This part hangs a hip drive from the side tube of a wearable walking aid. The two hips are mirror images; we build 240 drives a year.

Datum: hip axis, x forward, y up along the drive. All positions in mm.

- Gear housing: a 60 mm nose, and a shoulder with four M3 threads on an 82 mm circle, at 36.5 degrees and every 90 from there. Close round the nose, the tips of the bearing retainer's six M2 screws stand 0.5 out of the shoulder, on a 62.4 mm circle, at 36.5 degrees and every 60 from there.
- Arm tube, 25 high: lies flat on the body side and falls forward at 36 degrees. M4 screws from inside it at (-8.7, 95.3) and (4.3, 85.9); 4 mm pins at (-16.7, 101.2) and (12.4, 80).
- Drive cover: M3 screws pass at (±33.5, 38).
- Driver board: M2.5 at (±24.5, 45.5) and (±21, 77).
- Liner: M3 at (-22, 69) and (-32.5, 26).
- The hip sensor's lead comes through near (0, 45).

Loads: 15 N m about the hip axis, and 100 N sideways on the leg, 253 below it.

Everything here meets in one plane, so a flat plate does the job: 7075, 4 mm thick, cut by laser, then drilled and tapped in a jig.

The sideways push sets the thickness. The sensor lead needs a window above the nose, and that leaves two legs, 17 and 15 mm wide. Near the window's top the push has a lever of about 319 mm: 100 x 319 / (32 x 4² / 6) = 374 MPa. The alloy yields at 503; 6061, at about 275, would bend.

A 60.3 mm bore slips over the nose, and four lugs take the housing's screws. The pins carry the drive's reaction into the tube, so the M4 screws only have to clamp and to take the sideways push. At the top the outline ends in a tongue along the tube.

All threads go right through. The plate can therefore be turned over, and one part serves both hips.

The part in CadQuery (millimetres):

```python
"""Hanger."""

import math
import cadquery as cq

FLEXION_RANGE = (-25, 110)
FRAME_PITCH = 22  # the frame falls toward the front
DRIVE_LEAN = 14  # the top of each drive leans back
LEVER_LEAD = 8  # lever and link stand ahead of the thigh
MID_SWING = sum(FLEXION_RANGE) / 2 + LEVER_LEAD
CLEAR = {2: 2.2, 2.5: 2.9, 3: 3.4, 4: 4.5}  # clearance holes
RETAINER_R = 31.2
RETAINER_SCREWS = 6
NOSE_D = 60
WAIST_D = 72
LUG_R = 41
LUG_W = 7
LUG_FILLET = 3.3
COVER_SCREWS = ((-33.5, 38), (33.5, 38))
HANGER_T = 4
DRIVER_SCREWS = ((-24.5, 45.5), (24.5, 45.5), (-21, 77), (21, 77))
LINER_SCREWS = ((-22, 69), (-32.5, 26))
ARM_Y = 72
ARM_BEND_X = -78
TUBE_H = 25
TUBE_FRONT = -30
TUBE_SCREWS = (-63, -47)
TUBE_PINS = (-73, -37)
TUBE_PIN_D = 4


def polar(r, angle):
    return r * math.cos(math.radians(angle)), r * math.sin(math.radians(angle))


def turned(angle, x, y, *rest):
    """The point x, y turned about the origin."""
    c, s = polar(1, angle)
    return (x * c - y * s, x * s + y * c, *rest)


def ring_of(r, count, first=0):
    return [polar(r, first + i * 360 / count) for i in range(count)]


def outline(corners, thickness):
    """A plate through corners (x, y) or (x, y, radius)."""
    plate = cq.Workplane("XY").polyline([c[:2] for c in corners]).close().extrude(thickness)
    for x, y, radius in (c for c in corners if len(c) == 3):
        plate = plate.edges("|Z").edges(cq.selectors.NearestToPointSelector((x, y, thickness / 2))).fillet(radius)
    return plate


def lugged(d, first, thickness, width=LUG_W):
    """A disc with four screw lugs."""
    disc = cq.Workplane("XY").circle(d / 2).extrude(thickness)
    for angle in (0, 90):
        disc = disc.union(cq.Workplane("XY").slot2D(2 * LUG_R + width, width, angle).extrude(thickness))
    return (
        disc.edges("|Z")
        .filter(lambda e: abs(math.hypot(e.Center().x, e.Center().y) - d / 2) < 0.01)
        .fillet(LUG_FILLET)
        .rotate((0, 0, 0), (0, 0, 1), first)
    )


def about(middle, size):
    return middle - size / 2, middle + size / 2


GEAR_TURN = MID_SWING - DRIVE_LEAN  # of the gear housing in its cover


def in_drive(x, y, *rest):
    """A point of the arm's plane, seen from the drive."""
    return turned(-FRAME_PITCH - DRIVE_LEAN, x, y, *rest)


HANGER_LUGS = ring_of(LUG_R, 4, GEAR_TURN)
HANGER_TUBE_SCREWS = [in_drive(x, ARM_Y) for x in TUBE_SCREWS]
HANGER_TUBE_PINS = [in_drive(x, ARM_Y) for x in TUBE_PINS]


def hanger_blank():
    low, high = about(ARM_Y, TUBE_H - 5)
    plate = outline([(-30, 8), (30, 8), (38, 26, 6), (38, 42, 4), (30, 50, 8), (29, 78, 4), in_drive(TUBE_FRONT - 4, high, 4), in_drive(ARM_BEND_X - 2, high, 5),
                     in_drive(ARM_BEND_X - 2, low, 5), (-29, 85, 10), (-35, 72, 20), (-35, 46, 6), (-38, 42, 4), (-38, 26, 6)], HANGER_T)
    window = outline([(-18, WAIST_D / 2, 5), (15, WAIST_D / 2, 5), (15, 66, 8), (-18, 77, 10)], HANGER_T)
    return (
        lugged(WAIST_D, GEAR_TURN, HANGER_T, width=LUG_W + 0.4)
        .union(plate)
        .cut(cq.Workplane("XY").circle(NOSE_D / 2 + 0.15).extrude(HANGER_T))
        # clear the tips of the retainer's screws
        .cut(cq.Workplane("XY").pushPoints(ring_of(RETAINER_R - 0.6, RETAINER_SCREWS, GEAR_TURN)).circle(2).extrude(HANGER_T))
        .cut(window)  # passes the hip encoder's lead
    )


def holes(points, d):
    return cq.Workplane("XY").pushPoints(points).circle(d / 2).extrude(HANGER_T)


hanger = (
    hanger_blank()
    .cut(holes([*HANGER_LUGS, *COVER_SCREWS], CLEAR[3]))
    .cut(holes(HANGER_TUBE_SCREWS, 4))
    .cut(holes(HANGER_TUBE_PINS, TUBE_PIN_D))
    .cut(holes(DRIVER_SCREWS, 2.5))
    .cut(holes(LINER_SCREWS, 3))
)

result = hanger
```
